Behind the rounded rubber tip of a robot finger, a stiff floating part must gather every touch and move a magnet with it. Measured from the magnet's axis (x toward the knuckle) and the plane of four 5 mm rubber pillars' tops, the pillars stand at x = -6 and 6.4, y = ±4.1, with 2 mm spigots 0.7 mm high. The magnet, 2 mm across and 1 mm thick, needs its lower face 1.2 mm below that plane, inside a fixed ring of 4.9 mm bore and 6.5 mm outside whose top is 0.5 mm below the plane. The skin's inside is a dome 15 mm wide and 7 mm high, starting 12 mm ahead; it needs backing at the nose to 1 mm below the plane. A neighbouring plate starts 12 mm behind, and each moves 0.6 mm. Screws with 3.2 mm heads must pass at x = -1.4, y = ±4.9, where the skin later plugs in 3.6 mm studs. It takes 35 N anywhere; 600 a year.

The part must be stiff and light and fill a dome. A solid lump 7 mm deep would sink as it cools, so I mould a shell in PBT with 30% glass, which is also non-magnetic. It is 1.2 mm thick over the dome, with a 2.6 mm rear wall.

Inside, a 5.2 mm boss stands over each pillar, and 0.9 mm webs tie the bosses to the middle, so a touch on the dome runs straight down to the rubber. Bosses, webs and stem have 1° of draft.

The 3.6 mm stem hangs 1.2 mm below the rim, with the magnet flush in its tip, and has about 0.6 mm of play in the ring. The rim lies on the pillars' plane but drops 1.5 mm at the front, as an apron behind the nose.

It ends 9 mm behind the magnet, which leaves 3 mm to the next plate. Two 3.5 mm holes pass the screw heads and then grip the skin's studs.

CAD program (FreeCAD, mm):

```python
"""Bulb plate. A ribbed shell that backs the bulb, the skin's rounded tip, down to its nose. Its two holes pass the screws' heads and then take the skin's studs."""

import math
import FreeCAD as App
import Part
from FreeCAD import Vector

WIDTH = 17
HEIGHT = 15
PAD_END = 44
CHINE_R, SHOULDER_R = 5.2, 2.4
SHANK = (WIDTH / 2, 0, CHINE_R, HEIGHT - SHOULDER_R, HEIGHT, WIDTH / 2 - CHINE_R, WIDTH / 2 - SHOULDER_R)
ROWS = [(0, 0.4, 8.3, 8.6, 9.0, 9.3, 0.1, 0.1),
        (1, 4.4, 5.7, 7.8, 9.8, 12.1, 0.5, 1.0),
        (3, 6.4, 4.3, 7.3, 11.4, 15.8, 1.0, 1.0),
        (6, 7.8, 2.9, 7.0, 12.4, 18.2, 1.8, 0.7),
        (10, 8.4, 1.8, 6.7, 13.8, 19.6, 2.6, 0.7),
        (13.5, 8.5, 1.1, 6.3, 14.7, 19.8, 3.1, 0.7),
        (17, 8.5, 0.5, 5.8, 14.3, 18.7, 3.3, 0.9),
        (20, 8.5, 0.2, 5.4, 13.5, 16.5, 3.3, 2.8),
        (23, 8.5, 0.0, 5.2, 12.8, 15.2, 3.3, 5.6),
        (28, *SHANK),
        (PAD_END, *SHANK)]
LOFT_SECTIONS, LOFT_BUNCHING = 34, 9
SEAM_FRONT = 7.5
SKIN = 1
KEY_D = 3.5
CELL_X = {"bulb": 13, "shank": 33}
PILLAR_H = 2.5
PILLAR_GRID = {"bulb": (-6, 6.4, 4.1), "shank": (-5.3, 5.3, 4.3)}  # front, rear and side, from the magnet
SPIGOT_HOLE = 2.1
SPIGOT_DEPTH = 1.8
MAGNET_D, MAGNET_H, MAGNET_PLAY, MAGNET_EDGE, AIR_GAP = 2, 1, 0.1, 0.15, 1.2
CHIP_H = 0.9
STEM_D, BOSS_D, PLATE, WEB, DRAFT, LEAD_IN = 3.6, 5.2, 1.2, 0.9, 1, 0.3
BULB_PLATE_END, APRON_X, APRON_DROP = 22, 3, 1.5  # the apron backs the nose
DECK = 0.8
BULB_SCREW = (11.6, 4.9)
DRIVER_HOLE = KEY_D  # the screws' heads pass the plates
BOW_X = 8.8  # an inset section takes some sizes from further forward; that shift fades over this length
BOARD = 1
SEAT_Z = SEAM_FRONT
BOARD_TOP = SEAT_Z + BOARD
DECK_Z = BOARD_TOP + DECK
PLATE_Z = DECK_Z + PILLAR_H
MAGNET_Z = BOARD_TOP + CHIP_H + AIR_GAP
BULB_SCREWS = [(BULB_SCREW[0], side * BULB_SCREW[1]) for side in (-1, 1)]
PILLARS = {cell: [(front, -side), (rear, side), (front, side), (rear, -side)] for cell, (front, rear, side) in PILLAR_GRID.items()}


def row_at(x, inset=0):
    """The sizes of the section at x, on smooth curves through ROWS; inset: of the form that lies so far under the skin."""
    if inset:
        turns = [math.pi * k / 40 for k in range(41)]
        near = [(row_at(x + inset * math.cos(t)), inset * math.sin(t)) for t in turns]
        half, back, crown = min(r[0] - d for r, d in near), max(r[1] + d for r, d in near), min(r[4] - d for r, d in near)
        _, _, chine, shoulder, _, flat_back, flat_crown = row_at(x - inset * math.exp((inset - x) / BOW_X))
        return half, back, chine, min(shoulder, crown - 0.2), crown, flat_back, flat_crown
    knots, u = [math.sqrt(r[0]) for r in ROWS], math.sqrt(min(max(x, 0), PAD_END))
    k = min(sum(knot <= u for knot in knots), len(ROWS) - 1) - 1
    h = knots[k + 1] - knots[k]
    t = (u - knots[k]) / h

    def slope(i, c):
        p, q = ((ROWS[j + 1][c] - ROWS[j][c]) / (knots[j + 1] - knots[j]) for j in (max(i - 1, 0), min(i, len(ROWS) - 2)))
        return 2 * p * q / (p + q) if p * q > 0 else 0

    return [(1 - t) ** 2 * ((1 + 2 * t) * ROWS[k][c] + t * h * slope(k, c))
            + t * t * ((3 - 2 * t) * ROWS[k + 1][c] + (t - 1) * h * slope(k + 1, c)) for c in range(1, 8)]


def section(x, inset):
    """Flat back, flanks and crown, joined by quarter ellipses."""
    half, back, chine, shoulder, crown, flat_back, flat_crown = row_at(x, inset)
    near = [(flat_back, back), (half, back), (half, chine), (half, shoulder), (half, crown), (flat_crown, crown)]
    corners = [Vector(x, y, z) for y, z in near] + [Vector(x, -y, z) for y, z in near[::-1]]
    edges = []
    for k in range(0, 12, 3):
        ellipse = Part.BezierCurve()
        ellipse.setPoles(corners[k:k + 3])
        ellipse.setWeight(2, math.sqrt(0.5))
        edges += [Part.LineSegment(corners[k - 1], corners[k]).toShape(), ellipse.toShape()]
    return Part.Wire(edges)


def form(inset=0):
    """The finger from its nose to PAD_END, lofted through sections that close up toward the nose."""
    run = math.sqrt((PAD_END - inset + LOFT_BUNCHING) ** 2 - LOFT_BUNCHING ** 2)
    stations = [inset + math.hypot(run * k / LOFT_SECTIONS, LOFT_BUNCHING) - LOFT_BUNCHING for k in range(LOFT_SECTIONS + 1)]
    return Part.makeLoft([section(x, inset) for x in stations], True, False, False, 8)


def drafted_post(d, height):
    return Part.makeCone(d / 2, d / 2 + height * math.tan(math.radians(DRAFT)), height)


def drafted_web(x, y, height):
    """A web from the stem's axis to the pillar at x, y."""
    length = math.hypot(x, y)
    outlines = []
    for z in (0, height):
        grow = z * math.tan(math.radians(DRAFT))
        side = WEB / 2 + grow
        outlines.append(Part.makePolygon([Vector(-grow, -side, z), Vector(length + grow, -side, z),
                                          Vector(length + grow, side, z), Vector(-grow, side, z), Vector(-grow, -side, z)]))
    web = Part.makeLoft(outlines, True, True)
    return web.rotated(Vector(0, 0, 0), Vector(0, 0, 1), math.degrees(math.atan2(y, x)))


def countersunk_hole(radius, sink_radius, depth):
    """The tool for a hole that goes up from z = 0, with a 90 degree countersink."""
    return Part.makeCylinder(radius, depth).fuse(Part.makeCone(sink_radius, 0, sink_radius))


def magnet_stem():
    """The stem under a plate, with the magnet's pocket in its tip."""
    top = row_at(CELL_X["bulb"], SKIN + PLATE / 2)[4]  # halfway into the plate's roof
    stem = drafted_post(STEM_D, top - MAGNET_Z)
    pocket = countersunk_hole((MAGNET_D + MAGNET_PLAY) / 2, (MAGNET_D + MAGNET_PLAY) / 2 + MAGNET_EDGE, MAGNET_H)
    return stem.cut(pocket).translated(Vector(0, 0, MAGNET_Z - PLATE_Z))


def over_bulb_rim(end):
    """About the bulb's cell, all that lies above the plate's rim, which drops to the apron at the nose."""
    apron = APRON_X - CELL_X["bulb"]
    points = [(-PAD_END, -APRON_DROP), (apron, -APRON_DROP), (apron + APRON_DROP, 0), (end - CELL_X["bulb"], 0),
              (end - CELL_X["bulb"], 2 * HEIGHT), (-PAD_END, 2 * HEIGHT)]
    outline = Part.makePolygon([Vector(x, -2 * WIDTH, z) for x, z in points + points[:1]])
    return Part.Face(outline).extrude(Vector(0, 4 * WIDTH, 0))


def bulb_dome(inset, end):
    """The bulb's form so far under the skin, above the plate's rim and about its cell."""
    return form(inset).translated(Vector(-CELL_X["bulb"], 0, -PLATE_Z)).common(over_bulb_rim(end))


def bulb_hollow():
    """The hollow under the bulb plate, less its pillar bosses and webs."""
    reach = HEIGHT / 2
    hollow = bulb_dome(SKIN + PLATE, CELL_X["bulb"] + PILLAR_GRID["bulb"][1])
    for x, y in PILLARS["bulb"]:
        hollow = hollow.cut(drafted_post(BOSS_D, reach).translated(Vector(x, y, 0)))
    for x, y in PILLARS["bulb"]:
        hollow = hollow.cut(drafted_web(x, y, reach))
    return hollow


plate = bulb_dome(SKIN, BULB_PLATE_END).cut(bulb_hollow())
plate = plate.fuse(magnet_stem())
for x, y in PILLARS["bulb"]:
    spigot_hole = countersunk_hole(SPIGOT_HOLE / 2, SPIGOT_HOLE / 2 + LEAD_IN, SPIGOT_DEPTH)
    plate = plate.cut(spigot_hole.translated(Vector(x, y, 0)))
for x, y in BULB_SCREWS:
    plate = plate.cut(Part.makeCylinder(DRIVER_HOLE / 2, 2 * HEIGHT, Vector(x - CELL_X["bulb"], y, -HEIGHT)))

result = plate.removeSplitter()
Part.show(result)
```
